Small ball screws drive the slides of a positioning stage. This block holds a screw's end, and one design must serve both the fixed and the floating end.

The screw's axis lies 19.5 mm above a flat mounting face, which is steel 6 mm thick in one place and aluminium in another; both can take M3 threads. The bearings are 17 mm in outside diameter and 6 mm wide, with a 19 mm flange 1.2 mm thick. At the fixed end two of them sit in one block, flanges outwards, and hold the screw both ways. At the floating end a single bearing must slide along as the screw warms.

Thrust reaches 340 N when a motor stalls. Neighbouring parts pass 18 mm from the axis on one side and 19.5 mm on the other, and a table passes over the block, 33 mm above the mounting face. Yearly need: 15.

Two bearings must share one line, so the seat is a plain 17 mm H7 bore, made through in one pass. The flanges stop on the block's faces and no inner shoulder is needed. The same bore lets a single bearing slide at the floating end. Both rims have a 0.3 mm chamfer.

The block is milled from aluminium, 14 mm long. The two bearing bodies fill 9.6 mm of that and leave 4.4 mm between them for a spacer on the screw.

At 33 mm wide it keeps at least 1.5 mm from the neighbours. Two M3 screws pass down beside the bore, 12 mm from the axis, with 1.8 mm of wall to the seat.

Nothing else holds the block down, so two 3.4 mm holes run from top to foot, one on each side of the bore and midway along the 14 mm, each counterbored 6 mm wide and 2 mm deep. On a plain top the 3 mm heads would end 34 mm above the mounting face, 1 mm into the table. Sunk, the heads of M3 x 35 screws end 32 mm above the mounting face, 1 mm under the table, and 6 mm of thread is left for the part below.

A 340 N thrust, 19.5 mm up, tips the block about the edge of its foot, 7 mm from the screws: 6.6 N m, or about 470 N a screw. M3 holds that.

The model, in CadQuery:

```python
"""Bearing block. The origin lies on the screw's axis, in one end face; Z runs along the screw, Y points up, and the mounting face is at y = -19.5."""

import cadquery as cq

SCREW_Z = 19.5
BLOCK_L = 14
BLOCK_W = 33
BLOCK_H = 31
BLOCK_BOLT = 12  # from the axis to each screw that holds the block down
BLOCK_GRIP = 29  # from the mounting face up to the screws' heads
SMALL_BEARING_D = 17
M3_CLEAR = 3.4
M3_SINK = 6

part = (
    cq.Workplane("XY", origin=(0, -SCREW_Z, 0))
    .box(BLOCK_W, BLOCK_H, BLOCK_L, centered=(True, False, False))
    .faces(">Z")
    .workplane(origin=(0, 0, 0))
    .hole(SMALL_BEARING_D)  # for F606 bearings
    .edges("%CIRCLE")
    .chamfer(0.3)
)

# for M3 x 35 screws, their heads sunk 2 mm
result = (
    part.copyWorkplane(cq.Workplane("ZX", origin=(0, BLOCK_H - SCREW_Z, BLOCK_L / 2)))
    .pushPoints([(0, -BLOCK_BOLT), (0, BLOCK_BOLT)])
    .cboreHole(M3_CLEAR, M3_SINK, BLOCK_H - BLOCK_GRIP)
)
```
